The brush roller of a robot vacuum is driven through a closed, greased gear case, and this gear passes the motion from the compound gear to the roller's gear.

It turns on a fixed 2 mm steel pin. Measured along the pin from the motor's face, the case's floor is at 2 mm and its cover at 12.5 mm. The driving pinion has module 0.6, 14 teeth, profile shift +0.3, stands 15 mm away and spans 7.6 to 11.9 mm. On the opposite side, 18.6 mm away, the roller's gear has 26 teeth, the same module and shift, and spans 8 to 12.3 mm. Both are acetal.

The roller runs at 1,100 rpm; its worst torque is 0.15 N m. We make 50,000 robots a year, with one such gear in each.

Both centre distances lead to 36 teeth: 2 × 15/0.6 − 14 and 2 × 18.6/0.6 − 26. The shift is −0.3, to balance the mates.

At 0.15 N m each mesh carries 150/7.8 = 19 N. On a 3.5 mm face that bends the teeth to about 23 MPa with a form factor of 0.4, alternately both ways. As the mates stand on opposite sides, the pin takes both forces, 38 N. A hub 10.3 mm long spreads them to 38/(2 × 10.3) = 1.8 MPa on average. It also fills the case from floor to cover with 0.2 mm of end play, so the gear needs no washers and cannot tilt far.

I choose PA6, since both mates are acetal and unlike plastics wear each other less. A 1.5 mm recess in the outer face leaves a 2 mm web, so the gear cools more evenly and stays round. The mould's pin gate is on the hub, clear of the teeth. The bore is 2.1 mm.

CAD program (CadQuery, mm):

```python
"""Idler."""

from math import acos, cos, degrees, pi, radians, sin, tan
import cadquery as cq

WALL = 2
BACKLASH = 0.06
PIN_BORE = 2.1
IDLER = (0.6, 36, -0.3)
CASE_H = 12.5
HIGH_PLANE = (8, 11.5)


def teeth(plane, gear, driven=False):
    """20 degree involute teeth. A pinion has a tooth toward +x, a driven wheel a gap toward -x."""
    module, count, shift = gear
    pitch, involute = module * count / 2, lambda a: tan(a) - a
    base, tip, root = pitch * cos(radians(20)), pitch + module * (1 + shift), pitch - module * (1.25 - shift)
    thick = module * (pi / 2 + 2 * shift * tan(radians(20))) - BACKLASH
    half = lambda r: degrees(thick / 2 / pitch + involute(radians(20)) - involute(acos(min(base / r, 1))))
    flank = (root, (max(root, base) + tip) / 2, tip)
    outline = plane
    for k in range(count):
        mid = 360 * k / count + (180 + 180 / count) * driven
        rise, fall = ([polar(r, mid + way * half(r)) for r in flank] for way in (-1, 1))
        outline = outline.lineTo(*rise[0]) if k else outline.moveTo(*rise[0])
        outline = (
            outline.threePointArc(rise[1], rise[2])
            .lineTo(*fall[2])
            .threePointArc(fall[1], fall[0])
        )
    return outline.close()


def polar(r, angle):
    return r * cos(radians(angle)), r * sin(radians(angle))


wheel = teeth(cq.Workplane("XY", origin=(0, 0, HIGH_PLANE[0])), IDLER, True).extrude(HIGH_PLANE[1] - HIGH_PLANE[0])
hub = cq.Workplane("XY", origin=(0, 0, WALL + 0.1)).circle(4.8 / 2).extrude(CASE_H - 0.1 - (WALL + 0.1))
recess = cq.Workplane("XY", origin=(0, 0, HIGH_PLANE[1] - 1.5)).circle(15 / 2).circle(6 / 2).extrude(1.5)
bore = cq.Workplane("XY").circle(PIN_BORE / 2).extrude(CASE_H)

result = wheel.union(hub).cut(recess).cut(bore)
```
